A telescopic camera column hangs from a 12 mm chassis plate, and one piece must join the plate to the column's three fixed uprights, whose ends lie 136 from the axis at 120° spacing with M5 threads at ±12. M8 screws come down through the chassis at ±30, 116 from the axis on the same sides, and a 50 mm pilot on the axis reaches 10 below the chassis; an M12 × 1 distance sensor screws into the piece at (0, 75), and a lamp lead at (48, −112) and an 8 mm coiled cable at x −55, y −18 to +18, also pass. A hard stop bends the joint with up to 500 N m, three buffers 40 across strike it from below at radius 82 on the uprights' sides with 4,500 N in all, and 80 are needed a year.

I make this a 12 mm plate in 6061, laser-cut, with its small holes drilled and tapped in a jig. It is a hexagon with faces 146 and 112.8 from the axis, so it covers the uprights.

Six M8 threads go right through, which gives 12 mm of engagement, one and a half diameters. At 500 N m the hardest-loaded M8 screw sees about 1.4 kN, and the hardest-loaded M5 at the uprights about 1.2 kN. Both are small for their size.

The M5 screws are countersunk from above, because the plate must lie flat against the chassis. That contact also backs it when the buffers strike.

A 50.4 bore takes the pilot, which lines the column up with the chassis. The coiled cable has a slot of 50 × 14, so it can bend within the plate. The slot ends 1 mm clear of where the nearest buffer lands.

The model, in OpenSCAD:

```openscad
// Column flange.

$fn = 96;
eps = 0.01;

CLEAR = 5.5;  // M5
SUNK_HEAD = 11.2;  // ISO 10642: head
THRUST_PILOT = 50;
APOTHEM = 146;  // narrow faces of the column's first stage: distance from the axis
NARROW = 92;  // and width
NARROW_WALL = 4;
SHIM_T = 1;  // nominal, between the column's wall and each upright
HEAD_T = 12;
CARRIER_T = 10;
COIL_R = 55;
COIL_LEAD = 18;
LIFT_SENSOR_AT = [0, 75];
LAMP_LEAD_AT = [48, -112];

THIRDS = [0, 120, 240];
COLUMN_SCREWS = [[-30, -116], [30, -116]];

shim_face = APOTHEM - NARROW_WALL - SHIM_T;
carrier_face = shim_face - CARRIER_T;
carrier_ends = [for (x = [-12, 12]) [x, -carrier_face - CARRIER_T / 2]];

module thirds() {
    for (a = THIRDS) rotate(a) children();
}

module drilled(places, d) {
    for (p = places)
        translate([p[0], p[1], -eps])
            cylinder(d = d, h = HEAD_T + 2 * eps);
}

module countersunk(places) {
    drilled(places, CLEAR);
    for (p = places)
        translate([p[0], p[1], HEAD_T - SUNK_HEAD / 2])
            cylinder(r1 = 0, r2 = SUNK_HEAD / 2 + eps, h = SUNK_HEAD / 2 + eps);
}

// The stage's outline, with rounded corners.
module hexagon(radius) {
    offset(r = radius) offset(delta = -radius)
        hull() thirds()
            polygon([[0, 0], [-NARROW / 2, -APOTHEM], [NARROW / 2, -APOTHEM]]);
}

// Lets the coiled trunk bend within the plate when the column is closed.
module coil_slot() {
    hull()
        for (y = [-COIL_LEAD, COIL_LEAD])
            translate([-COIL_R, y]) circle(d = 14);
}

difference() {
    linear_extrude(HEAD_T) hexagon(radius = 6);
    drilled([[0, 0]], THRUST_PILOT + 0.4);
    drilled([LAMP_LEAD_AT], 14);
    translate([0, 0, -eps]) linear_extrude(HEAD_T + 2 * eps) coil_slot();
    thirds() drilled(COLUMN_SCREWS, 8);
    drilled([LIFT_SENSOR_AT], 12);
    thirds() countersunk(carrier_ends);
}
```
